Behind a machine's column, its wider base needs a roof. Cables enter here and pass down into the base and up into the column.

Measured from the column's rear face, at the base's top and middle:
- The base reaches 180 mm back and 230 mm to each side. The roof is welded to it.
- The column is 250 mm wide. Its removable rear cover begins 213 mm up and must stay free.
- Separate triangular plates close the gaps beside the column.
- A heavy-duty connector, size 6B, mounts here: cut-out 35 x 52 mm, four M4 screws 32 x 70 mm apart. Two 8 mm cables leave the plug at one end and run to the floor behind.
- Load: plugging by hand and the cables' weight.
- Powder settles on everything and should not find a ledge.

Yearly need: 120.

The roof has to narrow from the base's width to the column's, so I make it a slope with a wing at each side. Laser cut from 2 mm DC01 with both wings bent down, it is one piece, and the two hips need no weld.

Its inner face starts 2 mm inside the base's edges, so the outer face ends almost flush with them. From there it rises 210 mm over 178 mm, about 50° from level. That ends just under 2 mm below the rear cover, so the cover comes off freely, and it leaves no flat ledge for powder.

The connector sits in the middle of the slope, with the longer side of its cut-out running downhill. The plug's cable end then points down, and the cables drop to the floor without a sharp bend. Four 5.4 mm holes take clinch nuts, since 2 mm of sheet holds too little M4 thread for a connector that is pulled by hand.

The part in CadQuery (millimetres):

```python
"""Hood. Stands on the housing behind the column: a slope with a wing bent down at each side."""

import math
import cadquery as cq

BASE_W = 460
BASE_L = 560
BASE_Y = 100
BASE_TOP = 270
HOOD_TOP, HOOD_T, HOOD_INSET = 480, 2, 2
BASE_REAR = BASE_Y - BASE_L / 2
PLUG_SCREWS, PLUG_CUTOUT = [(x, y) for x in (-16, 16) for y in (-35, 35)], (35, 52)
COLUMN_W = 250
CLINCH_HOLE = 5.4
RIGHT = (1, 0, 0)


def polar(radius, angle):
    return radius * math.cos(angle), radius * math.sin(angle)


def sheet(points, normal):
    """A flat piece of sheet, from the outline of its inner face."""
    return cq.Solid.extrudeLinear(cq.Wire.makePolygon(points, close=True), [], normal * HOOD_T)


HOOD_X, HOOD_Y, HOOD_H = BASE_W / 2 - HOOD_INSET, BASE_REAR + HOOD_INSET, HOOD_TOP - BASE_TOP
HOOD_SLOPE = cq.Plane(origin=(0, HOOD_Y / 2, HOOD_H / 2), xDir=RIGHT, normal=(0, -HOOD_H, -HOOD_Y))  # its inner face, y uphill

# the right wing and its bend
top, low = cq.Vector(COLUMN_W / 2, 0, HOOD_H), cq.Vector(HOOD_X, HOOD_Y, 0)
foot = cq.Vector(HOOD_X, 0, 0)
hip = (low - top).normalized()
n = cq.Vector(0, -HOOD_H, -HOOD_Y).normalized()  # out of the slope
m = cq.Vector(HOOD_H, 0, HOOD_X - COLUMN_W / 2).normalized()  # out of the wing
centre = top - (n + m) * (HOOD_T / (1 + n.dot(m)))  # on the bend's axis; the inner radius is one thickness
start, end = centre + hip * 6, centre + hip * ((low - top).Length - 6)
turn = math.copysign(math.acos(n.dot(m)), n.cross(m).dot(hip))

bend = (
    cq.Workplane(cq.Plane(origin=start, xDir=n, normal=hip))
    .moveTo(HOOD_T, 0)
    .lineTo(2 * HOOD_T, 0)
    .threePointArc(polar(2 * HOOD_T, turn / 2), polar(2 * HOOD_T, turn))
    .lineTo(*polar(HOOD_T, turn))
    .threePointArc(polar(HOOD_T, turn / 2), (HOOD_T, 0))
    .close()
    .extrude((end - start).Length)
)
wing_corners = [
    start + m * HOOD_T,
    end + m * HOOD_T,
    low + cq.Vector(0, 8, 0),
    foot,
    top + (foot - top).normalized() * 9,
]
wing = bend.union(cq.Workplane(obj=sheet(wing_corners, m)))

# the slope between the bends
edge = [top - cq.Vector(3, 0, 0), start + n * HOOD_T, end + n * HOOD_T, low - cq.Vector(8, 0, 0)]
slope = sheet([*edge, *[cq.Vector(-p.x, p.y, p.z) for p in reversed(edge)]], n)
hood = cq.Workplane(obj=slope).union(wing).union(wing.mirror("YZ"))

plug = (
    cq.Sketch()
    .rect(*PLUG_CUTOUT)  # for the size 6B connector
    .vertices()
    .fillet(3)
    .reset()
    .push(PLUG_SCREWS)
    .circle(CLINCH_HOLE / 2)
)
hood = hood.cut(cq.Workplane(HOOD_SLOPE).placeSketch(plug).extrude(HOOD_T))

result = hood
```
